In a sealing head, a ram presses a jaw onto the end of a 16 x 0.5 mm steel strap. A second layer of strap above it must stay free to slide while it is pulled to 4 kN. A punch beside the jaw then cuts that layer.

Datum: the ram rod's end face, on its axis, with the ram up.

- The ram gives 25.8 kN and has 25 mm of stroke, of which the jaw uses 12 mm. The anvil lies 68 mm below the datum.
- The jaw slides in a hard well 32 mm wide. The well ends 23 mm behind the axis in corners of 6.5 mm radius. The punch's plane is 23 mm ahead.
- A button hangs from the rod: a 10 mm neck 20 mm long, then a 16 mm head 7 mm thick.
- A key reaches in from one side, 16.9 mm down. Grease enters on that side, 31 mm down and 12 mm behind the axis.
- The jaw must lift out downward for regrinding.

20 a year, in steel dust.

The upper layer needs its own way through the jaw, so I mill a window 23 x 10 mm from end to end. The 5 mm sill below it grips the strap's end, and its front edge is the counter-knife for the punch.

The jaw must hold 4 kN with 25.8 kN of pressure, a grip coefficient of 0.16. Nine grooves, 0.6 mm deep and 4 mm apart, would leave flat ribs 1.9 mm wide. These don't bite: they press at only some 75 MPa, and friction on jaw and anvil must hold the strap, with 0.08 on each face where greasy steel gives about 0.1. That margin is too thin, so I set the grooves 2 mm apart, 21 in all, the first on the front edge and the last running into the rear chamfer. That brings the ribs to an edge and leaves no flat at either end, which would take the ram's force and keep the edges, 0.02 mm lower, off the strap. The 20 edges, each 16 mm long on the strap, press with 80 N per millimetre. Strap of 1000 MPa gives way under about three times that, so they sink in until they bear 0.027 mm wide, nearly 0.01 mm deep. Their flanks, 30 degrees steep, then hold up to tan 30° = 0.58, where 0.16 is needed. Edges worn 0.03 mm flat no longer bite, and leave the strap to friction again. Taken as hinged at its ends, the sill sees about 650 MPa where 4.4 mm remain over the grooves. That and the cutting edge call for O1 tool steel, milled soft, hardened below the screw hole, and ground on four sides.

The jaw is 56 mm long, so it meets the anvil after 12 mm. It has 0.03 mm of play on each side, and its rear corners are cut off to clear the well's radii.

A 16.5 mm hole takes the button. An M6 screw from the side catches behind the button's head, and undoing it frees the jaw downward. A 3.5 mm cross hole leads grease to the far wall.

The part in CadQuery (millimetres):

```python
"""Strap gripper. Its ribs hold the strap's end, while the upper layer slides back through the window, whose sill is the counter-knife."""

from math import copysign, radians, tan
import cadquery as cq

SEALER_L = 160
SEALER_Z = 939
SEALER_H = 87
TOOL_PITCH = 72
SEALER_TOP = SEALER_Z + SEALER_H
FLARE_W = 23
WELL_REAR = -59
KNIFE_X = -13
TOOL_W = 32
TOOL_PLAY = 0.03
TOOL_CHAMFER = 6.6
BUTTON_HOLE = 16.5
BUTTON_DEPTH = 28
TOOL_SCREW_Z = -16.9
GREASE_X, GREASE_Z, GREASE_D = 48, 49, 3.5  # a cross hole leads the grease on to the far wall
RAM_OUT = 7
JAW_STROKE, JAW_LIP, JAW_WINDOW, JAW_CHAMFER, JAW_ANGLE, RIB_H = 12, 5, 10, 3, 120, 0.6
JAW_GROOVES = [KNIFE_X - 2 * i for i in range(21)]  # they meet in edges, from the front edge into the rear chamfer, and leave no flat
ANVIL_T = 11
ANVIL_CLEAR = 1
ANVIL_FACE = ANVIL_CLEAR + ANVIL_T
ANVIL_TOP = SEALER_Z + ANVIL_FACE


def vee(x, z, length, depth, angle):
    """A groove along y, as a chamfer mill of that angle cuts it."""
    half = depth * tan(radians(angle / 2))
    return (
        cq.Workplane("XZ", origin=(x, 0, z))
        .polyline([(-half, 0), (half, 0), (0, depth)])
        .close()
        .extrude(length / 2, both=True)
    )


TOOL_TOP, RAM_PLACES = SEALER_TOP - RAM_OUT, (-TOOL_PITCH / 2, TOOL_PITCH / 2)
TOOL_GREASE_Z = SEALER_Z + GREASE_Z - TOOL_TOP
JAW_L = TOOL_TOP - ANVIL_TOP - JAW_STROKE


def tool_outline(end, play=TOOL_PLAY):
    """From the knife's line to one end of the well, whose round corners it clears."""
    way = 1 if end > KNIFE_X else -1
    knife, x, y, corner = KNIFE_X + way * play, end - way * play, TOOL_W / 2 - play, TOOL_CHAMFER - 2 * play
    return [(knife, -y), (x - way * corner, -y), (x, corner - y), (x, y - corner), (x - way * corner, y), (knife, y)]


def tool(end, length, ram):
    """Origin on top, level with the ram rod's end face and 36 mm ahead of its axis; x runs ahead. It hangs by a set screw behind the head of a button in its cylinder's rod, and drops out below."""
    body = cq.Workplane("XY").polyline(tool_outline(end)).close().extrude(-length)
    button = cq.Workplane("XY", origin=(ram, 0, 0)).circle(BUTTON_HOLE / 2).extrude(-BUTTON_DEPTH)
    screw = cq.Workplane("XZ", origin=(ram, -TOOL_W / 2, TOOL_SCREW_Z)).circle(6 / 2).extrude(-TOOL_W / 2)
    grease = (
        cq.Workplane("XZ", origin=(copysign(GREASE_X, ram), -TOOL_W / 2, TOOL_GREASE_Z))
        .circle(GREASE_D / 2)
        .extrude(-TOOL_W)
    )
    return body.cut(button).cut(screw).cut(grease)


window = (
    cq.Workplane("XY", origin=(0, 0, JAW_LIP + JAW_WINDOW / 2 - JAW_L))
    .box(2 * SEALER_L, FLARE_W, JAW_WINDOW)
    .edges("|X")
    .fillet(3.2)
)

jaw = tool(WELL_REAR, JAW_L, RAM_PLACES[0]).cut(window)
jaw = jaw.cut(vee(WELL_REAR, -JAW_L, TOOL_W, JAW_CHAMFER, JAW_ANGLE))
for x in JAW_GROOVES:
    jaw = jaw.cut(vee(x, -JAW_L, TOOL_W, RIB_H, JAW_ANGLE))

result = jaw
```
